Four of these raise the deck of a rack-carrying AGV. Each turns at up to 75 rpm and drives a steel Tr24x5 screw that can't turn.

The nut sits in a gear. Datum: the gear's top face. The gear has a 32 mm bore, 37 deep, and eight M5 threads, 13 deep, evenly spaced on a 46 circle. The screws have 10 mm washers.

All four screw heads must be set to one height at assembly, within 0.02 mm, whatever angle each thread starts at.

While lifting, one nut carries up to 11.5 kN; when the vehicle brakes, 15 kN at rest. At the bottom of the stroke the screw's head, 32 across, comes down on the nut at 17 mm above the datum, with up to 15 kN.

Grease must be renewable from outside. 480 a year.

Sliding under load against a steel screw calls for phosphor bronze. The nut is turned, its thread is cut on the lathe and its slots are milled.

- **Thread length:** a 36 body in the gear plus an 8 flange gives 44. Both ends are countersunk 3 mm so the thread ends blunt, which leaves 38. Pressure while lifting is 11,500 × 5 / (π × 21.5 × 2.5 × 38) = 9 MPa.
- **Height setting:** the flange has four curved slots, each 45° long between its end centres. The gear's holes are 45° apart, so every slot finds a hole at any angle. Turning the nut moves its screw steplessly.
- **Collar:** 35 outside, 25 inside, up to 17. It is a grease cup round the screw, with an M6 nipple in its side, and it is also the lower stop. The head bears on about 310 mm², so 15 kN gives 48 MPa.

The washers clear the collar by 0.5 mm.

The model, in CadQuery:

```python
"""Lift nut. z = 0 under the flange; the collar is a grease cup round the screw."""

import math
import cadquery as cq

TOP_Z = 292
DECK_Z = 376
DOUBLER_T = 10
CLEAR = {3: 3.4, 4: 4.5, 5: 5.5, 6: 6.6, 8: 9, 10: 11, 12: 13.5}
LEAD_IN = 0.5
RUN = 0.05
BASE_Z = 28
BASE_T = 12
WEB_H = 140
SKIM = 1  # milled after welding: off webs, posts and seat pads in one set-up of the frame, and off the deck where the slewing ring bears
OVERRUN = 2
FINGER = 27  # left between the deck's doubler and the covers at the lower hard stop; ISO 13854 asks for 25
TR_D, TR_PITCH, TR_ANGLE, TR_GAP, TR_BACKLASH = 24, 5, 30, 0.25, 0.1  # Tr24x5, ISO 2904
SCREW_THREAD = 106
SCREW_NECK = 12
NUT_D, NUT_BODY, NUT_FLANGE_D, NUT_FLANGE_T, NUT_PCD = 32, 36, 58, 8, 46
NUT_COLLAR_D, NUT_COLLAR_H, NUT_COLLAR_BORE = 35, 9, 25
NUT_SINK = 3  # both ends of the thread are countersunk at 45 degrees to beyond its root, so that it ends blunt
NUT_SLOT = 45  # degrees: with eight holes in its gear, a nut is set to any angle, and its screw to any height
NIPPLE_D, NIPPLE_L = 6, 4  # DIN 3405 funnel nipples on nuts and guide bushes
PLATE_STOCK, GRINDING, POCKET = 20, 0.2, 6  # gear plate and lift plate are ground flat on both faces
NUT_GEAR_W = 25
THRUST = (40, 60, 13)
THRUST_SEAT = 2
RING_H = 40
FLOOR = BASE_Z + BASE_T  # top of the base plate
PLATE_T = PLATE_STOCK - 2 * GRINDING
GEAR_PLATE_Z = FLOOR + WEB_H
GEAR_DECK = GEAR_PLATE_Z + PLATE_T  # top of the gear plate
GEAR_Z = GEAR_DECK - THRUST_SEAT + THRUST[2]
NUT_Z = GEAR_Z + NUT_GEAR_W
DOUBLER_Z = DECK_Z - DOUBLER_T
DROP = DOUBLER_Z - TOP_Z - FINGER - OVERRUN  # of the stroke, below the height as drawn
RING_TOP = DECK_Z + SKIM
RING_Z = RING_TOP - RING_H
LIFT_PLATE_Z = RING_Z - PLATE_T
NUT_TOP = NUT_FLANGE_T + NUT_COLLAR_H
SCREW_HEAD_H = round(LIFT_PLATE_Z + POCKET - DROP - OVERRUN - NUT_Z - NUT_TOP, 1)
SCREW_L = SCREW_THREAD + SCREW_NECK + SCREW_HEAD_H
SCREW_Z = LIFT_PLATE_Z + POCKET - SCREW_L


def polar(r, angle):
    return (r * math.cos(math.radians(angle)), r * math.sin(math.radians(angle)))


def round_piece(points):
    """Revolved from half its section, given as (diameter, z)."""
    return cq.Workplane("XZ").polyline([(d / 2, z) for d, z in points]).close().revolve(360, (0, 0), (0, 1))


def thread_groove(mouth, floor):
    """One right-handed turn of the trapezoidal groove between two radii, starting on +x at z = 0."""
    middle = (TR_D - TR_PITCH / 2) / 2
    half = lambda r: (TR_PITCH / 2 + TR_BACKLASH) / 2 + (r - middle) * math.copysign(math.tan(math.radians(TR_ANGLE / 2)), mouth - floor)
    path = cq.Wire.makeHelix(TR_PITCH, TR_PITCH, middle)
    return (
        cq.Workplane("XZ")
        .polyline([(floor, -half(floor)), (mouth, -half(mouth)), (mouth, half(mouth)), (floor, half(floor))])
        .close()
        .sweep(path, isFrenet=True)
    )


def nipple_seat(d, z, angle=0):
    """On a round wall, pointing outward."""
    return cq.Plane(origin=(*polar(d / 2, angle), z), xDir=(*polar(1, angle + 90), 0), normal=(*polar(1, angle), 0))


NUT_NIPPLE = nipple_seat(NUT_COLLAR_D, NUT_FLANGE_T + NUT_COLLAR_H / 2, 45)

bore = TR_D - TR_PITCH
mouth = bore + 2 * NUT_SINK

nut = round_piece([
    (mouth, -NUT_BODY),
    (NUT_D - RUN - 2 * LEAD_IN, -NUT_BODY),
    (NUT_D - RUN, LEAD_IN - NUT_BODY),
    (NUT_D - RUN, 0),
    (NUT_FLANGE_D, 0),
    (NUT_FLANGE_D, NUT_FLANGE_T - LEAD_IN),
    (NUT_FLANGE_D - 2 * LEAD_IN, NUT_FLANGE_T),
    (NUT_COLLAR_D, NUT_FLANGE_T),
    (NUT_COLLAR_D, NUT_TOP - LEAD_IN),
    (NUT_COLLAR_D - 2 * LEAD_IN, NUT_TOP),
    (NUT_COLLAR_BORE, NUT_TOP),
    (NUT_COLLAR_BORE, NUT_FLANGE_T),
    (bore, NUT_FLANGE_T - NUT_SINK),
    (bore, NUT_SINK - NUT_BODY),
])

inner, outer = (NUT_PCD - CLEAR[5]) / 2, (NUT_PCD + CLEAR[5]) / 2
slot = (
    cq.Workplane("XY")
    .moveTo(*polar(outer, -NUT_SLOT / 2))
    .threePointArc((outer, 0), polar(outer, NUT_SLOT / 2))
    .tangentArcPoint(polar(inner, NUT_SLOT / 2), relative=False)
    .threePointArc((inner, 0), polar(inner, -NUT_SLOT / 2))
    .tangentArcPoint(polar(outer, -NUT_SLOT / 2), relative=False)
    .close()
    .extrude(NUT_FLANGE_T)
)
for k in range(4):
    nut = nut.cut(slot.rotate((0, 0, 0), (0, 0, 1), 90 * k))

nut = nut.cut(cq.Workplane(NUT_NIPPLE).circle(NIPPLE_D / 2).extrude(-2 * NIPPLE_L))

groove, phase = thread_groove(bore / 2 - 0.3, TR_D / 2 + TR_GAP), (SCREW_Z - NUT_Z + TR_PITCH / 2) % TR_PITCH
for k in range(-NUT_BODY // TR_PITCH - 1, NUT_FLANGE_T // TR_PITCH + 1):
    nut = nut.cut(groove.translate((0, 0, phase + k * TR_PITCH)), clean=False)

result = nut
```
